This beam carries the fan of a ceiling air box from one long wall to the other. Datum: centre of its upper face, y across the box.
- Walls: inner faces at y ±286.5, with 3.4 mm holes at x 0 and ±41, 12 above the datum.
- A 1 mm floor plate lies on the beam. It has 3.4 mm holes at (±35, ±140) and (±35, ±250), and slots 105 wide at both walls, open 5 inward.
- The motor's base lies on that plate, held by M6 screws from above at (±35, ±80). They must come undone from above alone.
- Four 10 mm screw heads reach 5 below the datum, on a circle of 70 at 45°.
- Air flows underneath: stay within 35 below the datum.
- Load: a 5.3 kg fan at the middle, turning at up to 1300 rpm.
- Number needed: 3,000 a year.

The fan weighs 52 N and stands in the middle of a 573 mm span, which gives 52 x 573/4 = 7,450 Nmm. A flat strip 110 mm wide and 2 mm thick would sag 13 mm. Folding its edges down by 25 mm makes a channel of about 14,000 mm⁴, which sags 0.07 mm at some 11 N/mm².

So it is a channel of 2 mm galvanised DX51D, laser cut and folded. It keeps 10 mm of the allowed depth free for the air.

Both ends fold up through the floor plate's slots and lie flat on the walls, 100 mm wide, with three blind rivets each. Eight more rivets join the beam to the plate, so that the two stiffen each other.

The motor's screws need threads that stay put when only the top can be reached. Clinch nuts M6 go into 8.7 mm holes from below. Four 12 mm holes clear the screw heads.

CAD program (OpenSCAD, mm):

```openscad
// Motor beam. A channel whose ends are folded up against the long walls.

$fn = 96;

T = 1;
THICK = 2;
RELIEF = 2.5;
FIT = 0.2;  // play a side where folded sheets nest
RIVET_HOLE = 3.4;
CLINCH_6 = 8.7;  // shank of the M6 self-clinching nut
L = 1175;
W = 575;
PLATE_W = W - 2 * (T + FIT);
PLATE_Z = 52;
PLATE_LIP = 24;
BEAM_W = 110;
BEAM_H = 25;
BEAM_RIVET_Y = [-250, -140, 140, 250];
BEAM_RIVET_X = [-41, 0, 41];
PLATE_RIVET_Z = 63;
MOUNT_PITCH = [70, 160];
HEAD_HOLE = 12;
MOTOR_PCD = 70;
MOTOR_HOLES = [for (a = [45 : 90 : 315]) MOTOR_PCD / 2 * [cos(a), sin(a)]];
MOUNT_HOLES = [for (i = [-1, 1], j = [-1, 1]) [i * MOUNT_PITCH[0] / 2, j * MOUNT_PITCH[1] / 2]];
BEAM_HOLES = [for (i = [-1, 1], y = BEAM_RIVET_Y) [i * MOUNT_PITCH[0] / 2, y]];

// A rectangle standing on y = 0, with its two lower corners rounded.
module round_bottom(w, h, r) {
    hull() {
        for (s = [-1, 1])
            translate([s * (w / 2 - r), r]) circle(r);
        translate([-w / 2, h - 1]) square([w, 1]);
    }
}

// A U of bent sheet, open upwards: outside width and height, inside radius t.
module bent_section(w, h, t) {
    difference() {
        round_bottom(w, h, 2 * t);
        translate([0, t]) round_bottom(w - 2 * t, h, t);
    }
}

// Round holes through all, along z.
module pierce(places, d) {
    for (p = places)
        translate(p) cylinder(h = 2 * L, d = d, center = true);
}

relief = 2 * RELIEF * THICK;

difference() {
    union() {
        // long walls, folded down
        rotate([90, 0, 0])
            linear_extrude(PLATE_W - relief, center = true)
                mirror([0, 1]) bent_section(BEAM_W, BEAM_H, THICK);
        // ends, folded up
        translate([0, 0, -THICK])
            rotate([90, 0, 90])
                linear_extrude(BEAM_W - relief, center = true)
                    bent_section(PLATE_W, PLATE_LIP + THICK, THICK);
    }
    rotate([90, 0, 0])
        pierce([for (x = BEAM_RIVET_X) [x, PLATE_RIVET_Z - PLATE_Z + T]], RIVET_HOLE);
    pierce(BEAM_HOLES, RIVET_HOLE);
    pierce(MOTOR_HOLES, HEAD_HOLE);
    pierce(MOUNT_HOLES, CLINCH_6);
}
```
